An underwater vehicle carries its tilting camera head, under 3 kg, between two upright side supports, and we need one design that serves both sides, 80 a year. Take the tilt axis as datum: each support screws to a float block's flat inner face, with M5 threads 44 mm behind and 62 mm ahead of the axis, at 43 mm below and 2 mm above it. The block faces are 196 mm apart; the head is 165.5 mm wide over its thrust washers and wants 0.5 mm of play.

A 12 mm stub leaves each end of the head. The port one turns; the starboard one stands still, has an M5 cross thread 7.5 mm outboard of the washer's face, and passes on up to 3.8 N m. A 5 mm pin on the head, 25 mm from the axis, must stop it after 180°, passing below the axis. The head sweeps a 141 mm radius and needs shielding from knocks ahead. A cable clip takes an M4 screw 78 mm behind the axis and 10.5 mm above it.

The faces leave (196 - 166) / 2 = 15 mm, so the cheek is routed from 15 mm polypropylene sheet. PP ignores sea water and lets the port stub turn in a plain reamed 12 mm hole: half the head's weight presses with less than 0.1 MPa.

On the starboard side a 5 mm hole from the top edge crosses that bore. An M5 screw through it locks the stub. At 3.8 N m it presses on the plastic with about 180 N, or 5 MPa over its shorter end.

The stop is an arc slot, 7.4 mm wide for the 5 mm pin. Its ends are drawn in by 2.75°, because the pin runs 1.2 mm past the arc's end before it touches; the travel is then 180°.

The nose reaches 190 mm ahead of the axis, about 50 mm past the head's sweep, and meets a wall first. A post that fits the 166 mm between the cheeks, or a beam more than 17 mm above the axis or 45 mm below it, where the cheeks end, can still strike the head. So the cheeks alone miss the shielding asked for. It takes a guard of slim rod outside the sweep: a bar across the two noses, 170 mm ahead of the axis, stops the post, and a hoop on each nose, reaching above and below it, stops the beam. The noses need screw holes for these, which are not drawn yet, and the bar will show in the cameras' picture. Edges are rounded by 3 mm on both faces, so the same piece fits either side; the slot and cross hole simply stay unused to port.

The model, in build123d:

```python
"""Cheek. x runs forward and y up; the tilt axis is at x = 256, y = 195."""

from collections import namedtuple
from math import asin, degrees
from build123d import *

PLATE, EDGE_R = 15, 3  # frame sheet and its rounded edges
CLEAR = {3: 3.4, 4: 4.5, 5: 5.5, 6: 6.6}
PITCH = {3: 0.5, 4: 0.7, 5: 0.8, 6: 1}
SINK = 2.24  # ISO 10642 head, in diameters
CHEEK_CLIP = (178, 205.5)
CHEEK_TOP, CHEEK_LOW, CHEEK_TIP = 212, 137, 447
CHEEK_SCREWS = [(x, z) for x in (212, 318) for z in (152, 197)]
TILT_X = 256
TILT_Z = 195
JOURNAL = 12
STOP_R = 25
STOP_PIN = (5, 24)
STOP_SLOT = 7.4
Bore = namedtuple("Bore", "at way d depth tap tap_depth pitch sink ream", defaults=(0, 0, 0, 0, False))
UP, DOWN = (0, 0, 1), (0, 0, -1)


def clear(at, way, m, depth, sink=False):
    return Bore(at, way, CLEAR[m], depth, sink=SINK * m * sink)


def tapped(at, way, m, length, through=0, pitch=0):
    pitch = pitch or PITCH[m]
    return Bore(at, way, round(m - pitch, 1), through or length + 2 * pitch, m, length, pitch)


def tapped_through(at, way, m, thickness, pitch=0):
    return tapped(at, way, m, thickness, thickness, pitch)


def reamed(at, way, d, depth):
    return Bore(at, way, d, depth, ream=True)


def outline(points):
    """A flat outline from corners (x, y, radius)."""
    with BuildSketch(mode=Mode.PRIVATE) as sketch:
        Polygon(*[p[:2] for p in points], align=None)
        for x, y, r in points:
            if r:
                fillet(sketch.vertices().sort_by_distance((x, y, 0))[0], r)
    face = sketch.sketch.face()
    return Sketch([face if face.normal_at().Z > 0 else -face])


def drills(bores):
    """What the drills, taps and countersinks take away."""
    tools = []
    for b in bores:
        mouth = [(b.sink, 0), (b.d, (b.sink - b.d) / 2)] if b.sink else [(b.tap, 0), (b.tap, b.tap_depth), (b.d, b.tap_depth)] if b.tap else [(b.d, 0)]
        rest = [(b.d, b.depth)] * (b.depth > b.tap_depth) + [(0, b.depth + 0.3 * b.d)]
        rim = Wire.make_polygon([(d / 2, 0, z) for d, z in [(0, 0)] + mouth + rest])
        tools.append(Solid.revolve(Face(rim), 360, Axis.Z).moved(spot(b.at, b.way)))
    return tools


def spot(at, way=UP, across=None):
    return Plane(at, x_dir=across, z_dir=way).location


CHEEK_BORES = [clear((x, z, PLATE), DOWN, 5, PLATE) for x, z in CHEEK_SCREWS] + [reamed((TILT_X, TILT_Z, PLATE), DOWN, JOURNAL, PLATE)]
CHEEK_BORES += [Bore((TILT_X, CHEEK_TOP, PLATE / 2), (0, -1, 0), 5, 31), tapped_through((*CHEEK_CLIP, PLATE), DOWN, 4, PLATE)]


def cheek_face():
    with BuildSketch() as face:
        add(outline([(160, CHEEK_LOW, 4), (300, CHEEK_LOW, 100), (396, 150, 15), (CHEEK_TIP + 8, CHEEK_TOP, 7), (171, CHEEK_TOP, 4), (171, 199, 4), (200, 199, 12), (196, 150, 12), (160, 150, 4)]))
        add(outline([(336, 166, 7), (380, 168, 7), (410, 196, 5), (336, 196, 7)]), mode=Mode.SUBTRACT)
        short = 2 * degrees(asin((STOP_SLOT - STOP_PIN[0]) / 4 / STOP_R))
        SlotArc(Edge.make_circle(STOP_R, Plane((TILT_X, TILT_Z, 0)), 180 + short, 360 - short), STOP_SLOT, mode=Mode.SUBTRACT)
    return face.sketch


face = cheek_face()
thickness = PLATE
bores = CHEEK_BORES
edge = EDGE_R
seats = ()

with BuildPart() as plate:
    extrude(face, thickness, dir=UP)
    if edge:
        fillet(plate.edges().group_by(Axis.Z)[0] + plate.edges().group_by(Axis.Z)[-1], edge)
    for x, y, d, depth in seats:
        with Locations((x, y, thickness)):
            Cylinder(d / 2, 2 * depth, mode=Mode.SUBTRACT)
    if bores:
        add(drills(bores), mode=Mode.SUBTRACT)

result = plate.part
```
